What I'm after is the hinge pin of an aileron, long, thin and removable. It must stay put in flight without glue, and come out by hand once the outer wing panel is off the aircraft.

The datum is the joint between inner and outer wing panels. The pin runs outboard along the hinge axis through three bushes of 2.05 mm bore, the last ending 629 mm out, and through 2.2 mm bores in the aileron. The last of these is blind, 638 mm out. Each bush is 3 mm long, and the aileron leaves up to 1.6 mm free on each side of it. The plastic round it shrinks about 2.5 mm along the pin in the cold.

Each panel ends in a 3 mm rib, 0.1 mm from the joint. The outer rib has a slot 2.3 mm wide running 14 mm aft from the axis, with a 5 mm hole at its end. The inner rib has a slot 4 mm high, from 11 to 23 mm aft.

A jammed servo loads one bush with 50 N. We use 120 a year.

Two ribs that part when the wing comes off can hold the pin, if its end is bent to use both. I make it from 2 mm stainless 304 wire, which doesn't rust and slides in the bushes with 0.05 mm of play.

The straight part is 633.5 mm long, measured from a line 1.5 mm outboard of the joint. Its tip stops 3 mm short of the blind end, more than the 2.5 mm of shrinkage.

The inboard end turns aft with a 3 mm radius and lies in the outer rib's slot. After about 14 mm it steps 3 mm across the joint at 30 degrees, and its toe lies in the inner rib's slot. The inner rib stops the leg from moving inboard, and the outer rib stops the toe from moving outboard. With the panel off, a hook draws the wire out.

Both ends have a 0.5 mm chamfer, so that the tip finds its way in. Fifty newtons shear the wire on two faces, at 50 / (2 x 3.14) = 8 MPa. Bending across the gaps beside a bush weighs more. Over 3 + 2 x 1.6 = 6.2 mm it comes to 50 x 6.2 / 4 = 77.5 Nmm, and with a section modulus of 0.785 mm3 to 99 MPa. Soft 304 yields at about 210 MPa, so the wire holds.

The model, in CadQuery:

```python
"""Aileron wire. z = 0 is the middle of its leg, 1.5 mm outboard of the joint; z points outboard and x aft."""

import math
import cadquery as cq

JOINT_X = 574
WIRE_D = 2
WIRE_LEG = 14
WIRE_BEND_R = 3
WIRE_CHAMFER = 0.5
WIRE_STEP = 3
WIRE_STEP_ANGLE = 30
WIRE_TOE = 8
KNUCKLE = 9

lugs = (740, 975, 1200)
wire_from = JOINT_X + 1.5
wire_to = lugs[-1] + KNUCKLE  # The wire's tip lies in a blind hole in the last knuckle.
length = wire_to - wire_from

angle = math.radians(WIRE_STEP_ANGLE)
run = WIRE_STEP / math.tan(angle)
step_start, step_end = WIRE_LEG - run / 2, WIRE_LEG + run / 2
setback = WIRE_BEND_R * math.tan(angle / 2)  # from a corner of the step to the ends of its bend
dx, dz = setback * math.cos(angle), setback * math.sin(angle)

# From the tip to the end of the leg, in (x, z).
path = (
    cq.Workplane("XZ")
    .moveTo(0, length)
    .lineTo(0, WIRE_BEND_R)
    .tangentArcPoint((WIRE_BEND_R, 0), relative=False)
    .lineTo(step_start - setback, 0)
    .tangentArcPoint((step_start + dx, -dz), relative=False)
    .lineTo(step_end - dx, -WIRE_STEP + dz)
    .tangentArcPoint((step_end + setback, -WIRE_STEP), relative=False)
    .lineTo(WIRE_LEG + WIRE_TOE, -WIRE_STEP)
)

wire = (
    cq.Workplane("XY", origin=(0, 0, length))
    .circle(WIRE_D / 2)
    .sweep(path)
    .faces("%PLANE")
    .edges()
    .chamfer(WIRE_CHAMFER)
)

result = wire
```
